This link holds two rotary drives below a robot's shoulder; 600 a year. The datum is the left shoulder's centre; the right arm takes it turned half round. The roll drive's axis runs fore and aft through it. Its flange, 76 mm across, seats facing rearward on a plane 1 mm behind the centre, with a 60 mm motor body passing through and eight M3 threads on a 66 mm circle, at 15 and 45 degrees above and below the horizontal on each side. The twist drive's axis is vertical, 7 mm outboard. Its flange seats from below at 113 mm under the centre; its 60 mm body rises to 63 mm under the centre, and six M3 screws on a 68 mm circle come up through the flange. Cables pass between the two drives. Moulded half shells of 56 mm inner radius close round the lower end and need holding near the top too: 30 mm under the centre they bear 47.7 mm inboard and 53.4 mm outboard of it, with a screw 8 mm before and one 8 mm behind the centre on each side. The arm loads it with 72 N m.

The link has to join two flanges at right angles and leave the space between them open for a motor and cables. I make it a frame: an upright plate 22 mm thick for the roll drive, a ring 10 mm thick for the twist drive, and two legs between them, each 11.5 x 46 mm. The window between the legs is 62 mm wide, so the twist motor stands in it with 1 mm on each side.

The plate is weakest beside the 60 mm bore, where about 6 mm remains on each side next to the upper screw holes. If these strips took everything, 72,000 / (2 × 6 × 22² / 6) = 74 MPa. 6061 carries that easily, so I need no stronger alloy. The depth is there for stiffness, since any tilt here is magnified at the hand.

It is milled from solid, which keeps both seats square. The ring is 111.9 mm across and carries the shells' lower rim; six 14 mm holes lighten it. Lugs on the legs take the upper shell screws.

The model, in CadQuery:

```python
"""Arm root."""

import math
import cadquery as cq


def sin(degrees):
    return math.sin(math.radians(degrees))


def cos(degrees):
    return math.cos(math.radians(degrees))


def tan(degrees):
    return math.tan(math.radians(degrees))


def polar(d, angles, about=(0, 0)):
    return [(about[0] + d / 2 * cos(a), about[1] + d / 2 * sin(a)) for a in angles]


SHOULDER_Z = 1407
A3_X = 286  # shoulder roll axis
ARM_X = 293  # axis of the hanging arm
SHELL = 2.5  # wall of the moulded shells
SHELL_PLAY = 0.05  # between a shell and the rim that carries it
SEAM_OFFSET = 8  # from a shell's seam to its screws
LEAD_IN = 0.5  # chamfer at the mouth of a milled seat

OUTPUT_WIDTH = 10
SEAT_17 = -OUTPUT_WIDTH - 28 - 6  # face that sits on the link
SEAT_20 = -OUTPUT_WIDTH - 28.5 - 9.5
FLANGE_20 = 76
MOUNT_17 = polar(68, (0, 60, 120, 180, 240, 300))
MOUNT_20 = polar(66, (15, 45, 135, 165, 195, 225, 315, 345))
MOTOR_BODY = 60  # pilot in the link
A3_FACE = -47
A4_FACE = 1250 - SHOULDER_Z
ARM_OFFSET = ARM_X - A3_X
ROOT_R = 58.5
ROOT_LUG_Z, ROOT_LUG_HALF, ROOT_LUGS, ROOT_SIDES, ROOT_SLOPE = -30, 14, (-47.7, 53.4), (-51.8, 56.8), 8
ROOT_PLATE = 22
ROOT_RING = 10
SHELL_THREAD = 10.5  # from a shell's outside to the floor of its screw's thread


def outline(corners):
    """A closed wire across y through corners (x, z) or (x, z, radius), the first one sharp."""
    points = [cq.Vector(c[0], c[1]) for c in corners]
    wire = cq.Workplane("XZ").moveTo(*corners[0][:2])
    for k in range(1, len(corners)):
        p = points[k]
        if len(corners[k]) == 2:
            wire = wire.lineTo(p.x, p.y)
            continue
        r = corners[k][2]
        back = (points[k - 1] - p).normalized()
        on = (points[(k + 1) % len(points)] - p).normalized()
        half = back.getAngle(on) / 2
        start = p + back * (r / math.tan(half))
        middle = p + (back + on).normalized() * (r / math.sin(half) - r)
        end = p + on * (r / math.tan(half))
        wire = wire.lineTo(start.x, start.y).threePointArc((middle.x, middle.y), (end.x, end.y))
    return wire.close()


def seat_bore(plane, origin, d, depth):
    """A fitting bore along the plane's y, with a lead-in at its origin."""
    return (
        cq.Workplane(plane, origin=origin)
        .polyline([(0, 0), (d / 2 + LEAD_IN, 0), (d / 2, LEAD_IN), (d / 2, depth), (0, depth)])
        .close()
        .revolve(360, (0, 0, 0), (0, 1, 0))
    )


seat, floor = A3_FACE - SEAT_20, A4_FACE - SEAT_17
ring_top, back = floor + ROOT_RING, seat + ROOT_PLATE


def side(way, x):
    return [
        (ARM_OFFSET + way * 50.9, ring_top - 1),
        (ARM_OFFSET + way * 50.9, ring_top),
        (ARM_OFFSET + way * 42.5, ring_top + 0.5, 7.9),
        (ARM_OFFSET + way * 42.5, -60, 20),
        (x, ROOT_LUG_Z - 8, 8),
        (x, ROOT_LUG_Z + 5, 8),
        (way * 39, -4, 8),
        (way * 39, 39, 38.9),
    ]


def plan(inner, outer):
    return [*side(1, outer), *reversed(side(-1, inner))]


# body and the lugs for the shell's screws
root = outline(plan(-43, 47)).extrude(back, both=True)
root = root.union(outline(plan(*ROOT_LUGS)).extrude(ROOT_LUG_HALF, both=True))

# room for the shoulder module
root = root.cut(
    cq.Workplane("XY").box(120, back + seat, 58, centered=False).translate((-60, -back, -18))
)
root = root.cut(
    cq.Workplane("XZ", origin=(0, seat, 0)).circle((FLANGE_20 + 2) / 2).extrude(seat + back)
)

# window between the legs
window_bottom, window_top = ring_top + 0.5, -48
root = root.cut(
    cq.Workplane("XY")
    .box(62, 2 * back, window_top - window_bottom)
    .edges("|Y")
    .fillet(8)
    .translate((ARM_OFFSET, 0, (window_bottom + window_top) / 2))
)

# ring that carries the shell
root = root.union(
    cq.Workplane("XY", origin=(ARM_OFFSET, 0, floor))
    .circle(ROOT_R - SHELL - SHELL_PLAY)
    .extrude(ROOT_RING)
)
root = root.cut(
    cq.Workplane("XY", origin=(ARM_OFFSET, 0, floor))
    .pushPoints(polar(88, (55, 90, 125, 235, 270, 305)))
    .circle(7)
    .extrude(ROOT_RING)
)

# seats for the modules' housings
root = root.cut(seat_bore("XY", (0, seat, 0), MOTOR_BODY, ROOT_PLATE))
root = root.cut(
    cq.Workplane("XZ", origin=(0, seat, 0)).pushPoints(MOUNT_20).circle(3.4 / 2).extrude(-ROOT_PLATE)
)
root = root.cut(seat_bore("XZ", (ARM_OFFSET, 0, floor), MOTOR_BODY, ROOT_RING + 9))
root = root.cut(
    cq.Workplane("XY", origin=(ARM_OFFSET, 0, floor))
    .pushPoints(MOUNT_17)
    .circle(3 / 2)
    .extrude(ROOT_RING + 9)
)

# shell screws: four round the ring, two on each side of the seam, and two in each lug
a = round(math.degrees(math.asin(SEAM_OFFSET / ROOT_R)))
ROOT_SCREWS = [
    ((ARM_OFFSET + ROOT_R * cos(t), ROOT_R * sin(t), floor + ROOT_RING / 2), (cos(t), sin(t), 0))
    for t in (a, 180 - a, 180 + a, -a)
] + [
    ((x, y, ROOT_LUG_Z), (x, 0, abs(x) * tan(ROOT_SLOPE)))
    for x in ROOT_SIDES
    for y in (-SEAM_OFFSET, SEAM_OFFSET)
]
for origin, normal in ROOT_SCREWS:
    root = root.cut(
        cq.Workplane(cq.Plane(origin=origin, normal=normal)).circle(3 / 2).extrude(-SHELL_THREAD)
    )

result = root
```
